- One of two upright plates, front and back, in a portal that carries one end of a lorry chassis.
- Datum: middle of the portal, on top of its foot plate.
- Posts stand left and right with their inner faces at ±470 mm. A top plate lies on the upright plates at height 345. All these are welded on.
- Load: two chassis rails press on the top plate with 36.8 kN each, shared by both upright plates. Their centres may lie anywhere from 310 to 420 mm from the middle.
- The vehicle's own mass is limited, so material that carries nothing should go.
- Lamp cables run between the two plates.
- Dry hall, painted after welding.
- 120 a year.

Both rails press near the posts, so the middle of the plate has little to carry. I keep two legs and a crossbar and cut the rest away.

The plate is 10 mm S355, laser-cut to 940 × 345 mm. Its window is a trapezoid, 690 mm wide at the bottom and 480 mm at the top, between heights 40 and 230. The legs thus widen upward, to where the rails bear. The window removes almost 9 kg.

Each leg is narrowest at the foot, 125 mm. There 18.4 kN gives 15 MPa in compression. With the rail at 310 mm the load stands 97 mm off the leg's middle and adds 69 MPa of bending, 84 MPa in all, even without help from the post.

The crossbar is 115 mm deep, and a 40 mm strip along the bottom joins the legs. The window's corners are rounded to 15 mm to spread the stress.

The model, in CadQuery:

```python
"""Arch cheek: one upright plate of the portal. x runs across the portal from its middle, and y up from the floor: the top of the foot plate, the brief's datum, is y = 560."""

import cadquery as cq

WALL = 10
HEAVY_T = 20
DISC_TOP = 540
POST_Y = 520
POST_W = 100
FOOT_TOP = DISC_TOP + HEAVY_T
ARCH_Y = POST_Y - POST_W / 2
ARCH_TOP = 905
WINDOW_LOW = (345, 600)
WINDOW_HIGH = (240, 790)


def mirrored(half):
    """The whole outline from its half at positive first coordinates."""
    return half + [(-a, b) for a, b in reversed(half)]


window = (
    cq.Workplane("XY")
    .polyline(mirrored([WINDOW_LOW, WINDOW_HIGH]))
    .close()
    .extrude(WALL)
    .edges("|Z")
    .fillet(15)
)

cheek = (
    cq.Workplane("XY", origin=(0, FOOT_TOP, 0))
    .box(2 * ARCH_Y, ARCH_TOP - FOOT_TOP, WALL, centered=(True, False, False))
    .cut(window)
)

result = cheek
```
